Design the hard core of a robot elbow's end stop. It stands in an aluminium housing, in a hole 20 mm across and 40 mm deep whose floor continues as an M6 thread; the housing's face is the datum. Outside, it carries a rubber sleeve 20 mm high with a 19.5 mm bore, whose top 3 mm widen to at least 22.5 mm, and it must keep that sleeve from slipping off. A lug presses sideways over the height from 4 to 20 mm, from either direction. The drive's peak gives 9 kN; a full-speed run-in may give more and is still to be tested. Nothing may stand above the sleeve. The hall is oily and dusty, and the yearly quantity is 300.

At 9 kN the rubber is squeezed nearly flat, and the lug bears on the pin's head, which stands 1 mm proud of the shank. The side load then acts up to 18.5 mm above the face, so the pin bends by 9,000 × 18.5 = 166,500 N mm. A 20 mm pin with a 6.6 mm bore has a section modulus of 776 mm³, which gives 215 MPa. Normalised C45 yields at about 305 MPa, only 1.4 times that, which is all that is left for harder run-ins.

The 40 mm in the hole protects the softer aluminium: pressure at its mouth is 9,000 / (20 × 40) × (4 + 6×18.5/40) = 76 MPa. The diameter is 0.04 mm under the hole, so the pin can be changed.

A head 22 mm across and 3 mm high holds the sleeve down. One long M6 screw runs through the pin, its head sunk in an 11 mm counterbore, 7 mm deep. All of it is turned and drilled from bar, then zinc-plated.

The model, in CadQuery:

```python
"""Stop pin."""

import cadquery as cq

LEAD = 0.5  # lead-in chamfer
FIT = 0.04
CLEARANCE = {3: 3.4, 4: 4.5, 5: 5.5, 6: 6.6, 8: 9, 10: 11, 12: 13.5, 16: 17.5}
CAP_HEAD = {3: 5.5, 4: 7, 5: 8.5, 6: 10, 8: 13, 10: 16, 12: 18, 16: 24}

ELBOW_PAD_H = 20
PIN_D = 20
PIN_DEEP = 40
PIN_HEAD = (22, 3)
PIN_SUNK = 7

pin = (
    cq.Workplane("XY", origin=(0, 0, -PIN_DEEP))
    .circle((PIN_D - FIT) / 2)
    .extrude(PIN_DEEP + ELBOW_PAD_H - PIN_HEAD[1])
    .faces(">Z")
    .workplane()
    .circle(PIN_HEAD[0] / 2)
    .extrude(PIN_HEAD[1])
    .faces("<Z or >Z")
    .edges()
    .chamfer(LEAD)
    .faces(">Z")
    .workplane()
    .cboreHole(CLEARANCE[6], CAP_HEAD[6] + 1, PIN_SUNK)
)

result = pin
```
